- Carries one finger of a pneumatic gripper and slides 4 mm outward from closed.
- Datum: sole, below the finger's key; x outward, z toward the finger. Gripper axis at x −20, closed.
- Guide, hard-anodised aluminium: 13 wide and 6 high, then 8 wide up to the face at z 12; ends at x 15.
- Finger: two M5 screws at x ±6, 4 mm key at x 0, 8 mm wide seat clear of the face.
- Driving wedge: T-head 7.6 × 2.76 on a 3.8 web, leaning inward 40° from z; its outer face meets the sole plane at x −4.45, closed. Room behind the head: 2.8. The wedge spans z −3 to 5 closed and 1.7 to 9.7 open. It enters from above during assembly.
- Cover: underside at z 10, inward of x −11.
- Loads: 415 N on the back of the head, 370 N radially at z 32, 400 N pull along z.
- Greased, light dust; 12,000 a year.

The wedge rubs on small faces, so the jaw is 16MnCr5: milled from bar, case-hardened, then ground on its guides and in the hook.

It is an inverted T. The 12.5 × 5.95 mm foot takes lift and tilt, and the 7.95 mm neck guides sideways. A small relief between them lets the grinding wheel run out. The top is 20 mm long for the two M5 holes and stands 3 mm above the face.

A slanted slot, 8.4 × 2.8 mm, takes the head. Two hooks 2.5 mm thick reach behind it and leave a 4.2 mm mouth for the web. Each carries 208 N. Over 5 mm of contact, the 2.05 mm side wall sees about 155 MPa in bending and tension, which this steel carries easily.

The slot's upper end opens as a 30° funnel to catch the head. Closed, a short nose reaches 1 mm under the cover and narrows the gap there; open, its tip stands 3 mm outside the cover's edge, so some dust can get in. A pocket in the sole stores grease.

The part in FreeCAD (millimetres):

```python
"""Jaw. Origin: under the key groove, on the sole; +x points away from the gripper's axis."""

import math
import FreeCAD as App
import Part
from FreeCAD import Vector

LEAD = 0.3  # small lead-in
ENTRY = 0.5  # large lead-in
PLAY = 0.05  # of the guides; it comes off the jaw
DRILL_POINT = 140
BODY_H = 48
SLOT_W = 8
SLOT_DEPTH = 12
FOOT_SLOT_H = 6
SLOT_Z = BODY_H - SLOT_DEPTH
M5 = (5, 0.8, 4.2)
JAW_R = 20  # axis to the key groove, closed
JAW_L = 20
JAW_H = 15
JAW_W = SLOT_W - PLAY
JAW_CORNER = 0.5
PAD_CHAMFER = 0.3
FINGER_PITCH = 12
FINGER_SINK = 5.3
FINGER_THREAD, FINGER_DRILL = 7, 8.5
KEY_W = 4  # H9, for the finger's key
KEY_DEPTH = 2
FOOT_W = 12.5
FOOT_H = FOOT_SLOT_H - PLAY
RELIEF_Z, RELIEF_H, RELIEF_DEPTH = FOOT_H + 0.1, 1, 0.3  # run-out of the grinding wheel between neck and foot
NOSE_L = 2  # runs under the cover
NOSE_H = 9.8
GREASE_X, GREASE_L, GREASE_W, GREASE_DEPTH = 4, 8, 5, 2  # grease pocket in the sole
JAW_Z = SLOT_Z + PLAY / 2
RAMP_ANGLE = 40  # from the axis
RAMP_R = 5.5  # where the ramp's plane meets the body's face, closed
HOOK_SLOT_W, HOOK_SLOT_T = 8.4, 2.8
HOOK_MOUTH, HOOK_T = 4.2, 2.5
HOOK_LEAD_ANGLE = 30  # of the funnel at the slot's entry
RAMP_RATIO = math.tan(math.radians(RAMP_ANGLE))
HOOK_L = FOOT_H / math.cos(math.radians(RAMP_ANGLE)) + HOOK_SLOT_T * RAMP_RATIO - ENTRY  # along the ramp, from the sole to the funnel


def ramp_r(z):
    """Radius of a closed jaw's ramp at height z of the gripper."""
    return RAMP_R + (BODY_H - z) * RAMP_RATIO


def hook_plane(x):
    """Across a ramp that passes through (x, 0, 0): z runs down the ramp, y points into the jaw."""
    a = math.radians(RAMP_ANGLE)
    x_dir = Vector(0, 1, 0)
    y_dir = Vector(math.cos(a), 0, math.sin(a))
    z_dir = Vector(math.sin(a), 0, -math.cos(a))
    return App.Placement(Vector(x, 0, 0), App.Rotation(x_dir, y_dir, z_dir, "ZXY"))


def polygon_face(points):
    """Flat face inside a closed run of points."""
    points = [Vector(*p) for p in points]
    return Part.Face(Part.makePolygon(points + points[:1]))


def rounded_box(length, width, height, corner, base):
    """Box from its low corner, with its upright edges rounded."""
    box = Part.makeBox(length, width, height, base)
    return box.makeFillet(corner, [e for e in box.Edges if e.BoundBox.ZLength > height / 2])


def blind_hole(d, depth, drill, drill_depth, sink):
    """A tapped or reamed hole down from z = 0, with its chamfer and the drill's point."""
    point = drill / 2 / math.tan(math.radians(DRILL_POINT / 2))
    profile = polygon_face([
        (0, 0, 0),
        (0, 0, -drill_depth - point),
        (drill / 2, 0, -drill_depth),
        (drill / 2, 0, -depth),
        (d / 2, 0, -depth),
        (d / 2, 0, (d - sink) / 2),
        (sink / 2, 0, 0),
    ])
    return profile.revolve(Vector(0, 0, 0), Vector(0, 0, 1), 360)


def tapped_hole(thread, depth, drill_depth, sink):
    return blind_hole(thread[0], depth, thread[2], drill_depth, sink)


front, flare = -HOOK_SLOT_T - HOOK_T, HOOK_T * math.tan(math.radians(HOOK_LEAD_ANGLE))
across = hook_plane(ramp_r(JAW_Z) - JAW_R)

foot = Part.makeBox(JAW_L / 2 + JAW_R, FOOT_W, FOOT_H, Vector(-JAW_R, -FOOT_W / 2, 0))
foot = foot.makeFillet(JAW_CORNER, [e for e in foot.Edges if e.BoundBox.ZLength > FOOT_H / 2 and e.CenterOfMass.x > 0])
foot = foot.makeChamfer(LEAD, [e for e in foot.Edges if e.CenterOfMass.z < 0.001])

r = GREASE_W / 2
x1, x2 = GREASE_X - GREASE_L / 2 + r, GREASE_X + GREASE_L / 2 - r
grease = Part.Wire([
    Part.LineSegment(Vector(x1, -r, 0), Vector(x2, -r, 0)).toShape(),
    Part.Arc(Vector(x2, -r, 0), Vector(x2 + r, 0, 0), Vector(x2, r, 0)).toShape(),
    Part.LineSegment(Vector(x2, r, 0), Vector(x1, r, 0)).toShape(),
    Part.Arc(Vector(x1, r, 0), Vector(x1 - r, 0, 0), Vector(x1, -r, 0)).toShape(),
])
foot = foot.cut(Part.Face(grease).extrude(Vector(0, 0, GREASE_DEPTH)))

nose = rounded_box(JAW_L + NOSE_L, JAW_W, NOSE_H - FOOT_H, JAW_CORNER, Vector(-JAW_L / 2 - NOSE_L, -JAW_W / 2, FOOT_H))
neck = rounded_box(JAW_L, JAW_W, JAW_H - NOSE_H, JAW_CORNER, Vector(-JAW_L / 2, -JAW_W / 2, NOSE_H))
jaw = foot.multiFuse([nose, neck]).removeSplitter()
for way in (-1, 1):
    jaw = jaw.cut(Part.makeBox(2 * JAW_L, 2 * RELIEF_DEPTH, RELIEF_H, Vector(-JAW_L, way * JAW_W / 2 - RELIEF_DEPTH, RELIEF_Z)))

# Finger face: two pads with M5 holes, and the key groove between them
jaw = jaw.cut(Part.makeBox(KEY_W, FOOT_W, KEY_DEPTH, Vector(-KEY_W / 2, -FOOT_W / 2, JAW_H - KEY_DEPTH)))
jaw = jaw.makeChamfer(PAD_CHAMFER, [e for e in jaw.Edges if e.CenterOfMass.z > JAW_H - 0.001])
for x in (-FINGER_PITCH / 2, FINGER_PITCH / 2):
    jaw = jaw.cut(tapped_hole(M5, FINGER_THREAD, FINGER_DRILL, FINGER_SINK).translated(Vector(x, 0, JAW_H)))

# Slanted T-slot; the two hooks lead the foot into the body
slot = Part.makeBox(HOOK_SLOT_W, HOOK_SLOT_T, 2 * JAW_L, Vector(-HOOK_SLOT_W / 2, -HOOK_SLOT_T, -JAW_L))
mouth = Part.makeBox(HOOK_MOUTH, -front, 2 * JAW_L, Vector(-HOOK_MOUTH / 2, front, -JAW_L))
outside = polygon_face([
    (-FOOT_W / 2 + ENTRY, front, -JAW_L),
    (FOOT_W / 2 - ENTRY, front, -JAW_L),
    (FOOT_W / 2 + ENTRY, front + 2 * ENTRY, -JAW_L),
    (FOOT_W / 2 + ENTRY, -JAW_L, -JAW_L),
    (-FOOT_W / 2 - ENTRY, -JAW_L, -JAW_L),
    (-FOOT_W / 2 - ENTRY, front + 2 * ENTRY, -JAW_L),
]).extrude(Vector(0, 0, 2 * JAW_L))

# Funnel at the slot's upper end: the hooks fall back from the wedge's head, and the mouth opens for its web
head_funnel = polygon_face([
    (-FOOT_W, -HOOK_SLOT_T / 2, -HOOK_L),
    (-FOOT_W, -HOOK_SLOT_T / 2, -HOOK_L - HOOK_T),
    (-FOOT_W, -HOOK_SLOT_T - flare, -HOOK_L - HOOK_T),
    (-FOOT_W, -HOOK_SLOT_T, -HOOK_L),
]).extrude(Vector(2 * FOOT_W, 0, 0))
web_funnel = polygon_face([
    (-HOOK_MOUTH / 2, 0, -HOOK_L),
    (HOOK_MOUTH / 2, 0, -HOOK_L),
    (HOOK_MOUTH / 2 + flare, 0, -HOOK_L - HOOK_T),
    (-HOOK_MOUTH / 2 - flare, 0, -HOOK_L - HOOK_T),
]).extrude(Vector(0, front, 0))

hook_slot = slot.multiFuse([mouth, outside, head_funnel, web_funnel])
jaw = jaw.cut(hook_slot.transformed(across.toMatrix())).removeSplitter()

result = jaw
Part.show(result)
```
